- Last gear of a robot's track drive. It must turn the output shaft with 97 mN·m at stall, in both directions, at up to 280 rpm.
- Shaft: steel, 2.5 mm, with a straight knurl 2.55 mm over its crests. The knurl covers the gear's whole place except up to 1 mm at one end.
- Driving pinion: acetal, 8 teeth, module 0.5, 20°, profile shift +0.35, axis 9.5 mm away, teeth from z = 0.15 to 5.3. Reduction 3.75.
- A larger gear on the pinion's axis overlaps this one from z = 5.3 upward.
- Housing: inner face of the cover at z = -3.0. On the other side a 2.4 mm post, 3.6 mm from the shaft's axis, ends at z = 4.45. These two are all that keeps gear and shaft in place endways.
- 200,000 a year; dry rooms, but the air's humidity varies.

A stall torque of 97 mN·m on a 7.5 mm pitch radius is 13 N at the teeth. The 30 teeth are therefore 4 mm wide, from z = 0.3 to 4.3, which leaves 1 mm below the larger gear. Nylon is the partner for an acetal pinion.

A solid disc 4 mm thick would shrink unevenly, so the rim stands on a 1.6 mm web, at the top where the post faces it. A 5 mm hub runs from the web down to z = -2.85. It does two jobs: it stops 0.15 mm from the cover, which with the same gap at the post fixes the end play, and it makes the bore 7.15 mm long.

The bore is moulded at 2.40 mm for a press fit on the 2.55 mm knurl. That is tighter than acetal would need, because nylon swells when damp and some of the grip goes. Both mouths are chamfered.

CAD program (build123d, mm):

```python
"""Output gear. A rim on a web; the hub runs against the cover."""

from math import acos, cos, degrees, pi, radians, sin, tan
from build123d import *

DRAFT = 0.6
CASE_WALL = 1.2
COVER_DEEP = 4.2
MODULE = 0.5
PRESSURE = 20
BACKLASH = 0.08
WHEEL_TEETH = 30
WHEEL_FORM = (-0.35, 1.05, 1.15)
STAGE_Z = [(5.3, 7.75), (0.3, 4.3)]  # the wide output teeth take 13 N at stall
WEB_D = 11
GEAR_PLAY = 0.15  # at each end
SHAFT_D = 2.5
NYLON_TIGHT = 0.1
UP, DOWN = (0, 0, 1), (0, 0, -1)
BASE = (Align.CENTER, Align.CENTER, Align.MIN)
CUT = Mode.SUBTRACT


def lean(length, draft=DRAFT):
    return length * tan(radians(draft))


def polar(r, angle, about=(0, 0)):
    return about[0] + r * cos(radians(angle)), about[1] + r * sin(radians(angle))


def peg(at, way, d, length, draft=DRAFT, mode=Mode.ADD):
    """A round boss or cored hole that narrows along its way, at one place or a list of them."""
    with Locations(*[Plane(p, z_dir=way) for p in (at if isinstance(at, list) else [at])]):
        if draft:
            Cone(d / 2, d / 2 - lean(length, draft), length, align=BASE, mode=mode)
        else:
            Cylinder(d / 2, length, align=BASE, mode=mode)


def lead_in(at, way, d, size=0.3):
    """The chamfer at the mouth of a hole."""
    peg(at, way, d + 2 * size, size + 0.2, 45, CUT)


def involute(angle):
    return tan(angle) - angle


def half_tooth(teeth, shift, r, backlash):
    """Half of a tooth's angle at radius r, in radians."""
    alpha, base = radians(PRESSURE), MODULE * teeth / 2 * cos(radians(PRESSURE))
    thick = MODULE * (pi / 2 + 2 * shift * tan(alpha)) - backlash
    return thick / (MODULE * teeth) + involute(alpha) - involute(acos(min(base / r, 1)))


def spur_teeth(teeth, form, z0, z1):
    """Involute teeth; the backlash comes off the wheels."""
    shift, addendum, dedendum = form
    pitch, backlash = MODULE * teeth / 2, BACKLASH * (shift < 0)
    root, tip = pitch + MODULE * (shift - dedendum), pitch + MODULE * (shift + addendum)
    base = max(pitch * cos(radians(PRESSURE)), root + 0.05)
    flank = [(r, degrees(half_tooth(teeth, shift, r, backlash))) for r in (base, (2 * base + tip) / 3, tip)]
    foot, step = flank[0][1], 360 / teeth
    with BuildSketch(Plane.XY.offset(z0)) as gear:
        with BuildLine():
            for a in (k * step for k in range(teeth)):
                for way in (-1, 1):
                    Line(polar(root, a + way * foot), polar(base, a + way * foot))
                    ThreePointArc(*[polar(r, a + way * half) for r, half in flank])
                Line(polar(tip, a - flank[-1][1]), polar(tip, a + flank[-1][1]))
                Line(polar(root, a + foot), polar(root, a + step - foot))
        make_face()
    extrude(gear.sketch, z1 - z0, dir=UP)


low, top = STAGE_Z[1]
web, hub_end, bore = top - 1.6, CASE_WALL - COVER_DEEP + GEAR_PLAY, SHAFT_D - NYLON_TIGHT
with BuildPart() as gear:
    spur_teeth(WHEEL_TEETH, WHEEL_FORM, low, top)
    peg((0, 0, low), UP, WEB_D, web - low, mode=CUT)
    peg((0, 0, web), DOWN, 5, web - hub_end)
    peg((0, 0, hub_end), UP, bore, top - hub_end, 0, CUT)  # pressed on the knurl
    lead_in((0, 0, hub_end), UP, bore, 0.2)
    lead_in((0, 0, top), DOWN, bore, 0.2)

result = gear.part
```
